A rocker made of two parallel plates lifts the moving contact of each breaker pole, and this part joins the rocker to the vertical M12 drive stud that it lifts. In each plate slides a bronze block with a 10 mm bore, which lies between 10.1 and 16.6 mm from the stud's axis on either side; the stud is screwed up or down in this part to set the contact travel, and is then locked by a nut that presses an 18 mm sleeve against it from below. The closed contacts load the stud with 2,400 N, shared by both blocks; at each of 10,000 operations it rises 12.5 mm while the blocks turn by about 9°, and 4,500 are needed a year.

The stud needs a nut that can tilt against the rocker, so I make a cross-piece: a threaded body with a journal at each end.

The body is 25 mm bar, 19.8 mm long, which leaves 0.2 mm to each block. Two flats bring it to 18 mm high. The lower one gives the locking sleeve a square seat, which a round body couldn't, and the M12 thread runs through the full 18 mm.

The journals are 9.94 mm thick and end at 16.6 mm, flush with the blocks. Each carries 1,200 N at 4.2 mm from the body: 1,200 × 4.2 / 96 mm³ = 52 MPa at its root. On the bronze that makes 1,200 / (9.94 × 6) = 20 MPa, modest for so small a swing.

C45 takes this without hardening, which also leaves the thread easy to cut. Both journals are turned in one chucking, so that they line up; flats and thread follow on the mill. It is zinc-plated.

The model, in OpenSCAD:

```openscad
// Trunnion, from its middle: y points up along the drive stud, z runs along the journals.

$fn = 96;

SIDES = [-1, 1];

TRUNNION_D = 25;
TRUNNION_H = 18;
LEVER_T = 12;
LINK_T = 5;
PLAY = 0.2;
FORK_PLAY = 0.4;
RUNNING_FIT = 0.06;
POLE_PIN_D = 10;
BLOCK_FLANGE = 1.5;
LINK_OUT = LEVER_T / 2 + FORK_PLAY + LINK_T;
ROCKER_OUT = LINK_OUT + PLAY + LINK_T;
TRUNNION_HALF = LINK_OUT - BLOCK_FLANGE;

eps = 0.01;

// A round rod along z, chamfered at both ends.
module rod(d, z0, z1, edge = 0.5) {
    rotate_extrude()
        polygon([
            [0, z0], [d / 2 - edge, z0], [d / 2, z0 + edge],
            [d / 2, z1 - edge], [d / 2 - edge, z1], [0, z1]
        ]);
}

difference() {
    union() {
        rod(TRUNNION_D, -TRUNNION_HALF, TRUNNION_HALF);
        rod(POLE_PIN_D - RUNNING_FIT, -ROCKER_OUT, ROCKER_OUT);
    }
    for (s = SIDES)
        translate([0, s * (TRUNNION_H / 2 + 5), 0])
            cube([30, 10, 30], center = true);
    rotate([90, 0, 0])
        cylinder(d = 12, h = TRUNNION_H + 2 * eps, center = true); // M12
}
```
